Panel builders want to write a circuit name on our black plastic busbar body, so it needs a white field of at least 35 × 8 mm. The place for it is a flat on the front of the right-hand block, 43.8 mm long and 11.9 mm high. A rounded upright corner bounds the flat on the right, a step in the body on the left, and a finger grip below. The field may stand 1 mm proud at most. The body runs warm, up to about 80 °C, and hands brush past the field when the busbar is pulled off. Quantity: 50,000 a year.

A blank white field on black plastic is simplest as a self-adhesive label. Polyester film stands 80 °C and takes a pen, and at 0.1 mm thick it offers little edge for a passing hand to catch.

I make it 43 × 10.5 mm, which nearly fills the flat and still leaves 0.8 mm in length and 1.4 mm in height for placing it by hand. It mustn't run onto the rounded corner, where the film would lift.

The corners are rounded, 1.2 mm at the left end and 0.5 mm at the right, since a sharp corner peels first. The outline is cut from film on a steel-rule die, which costs little to make.

The part in build123d (millimetres):

```python
"""Label."""

from build123d import *

LABEL_LENGTH = 43
LABEL_HEIGHT = 10.5
LABEL_RADII = (1.2, 0.5)  # the right end stops short of the housing's corner
LABEL_THICKNESS = 0.1

with BuildPart() as label:
    with BuildSketch() as outline:
        Rectangle(LABEL_LENGTH, LABEL_HEIGHT)
        for end, radius in zip((0, -1), LABEL_RADII):
            fillet(outline.vertices().group_by(Axis.X)[end], radius)
    extrude(amount=LABEL_THICKNESS)

result = label.part
```
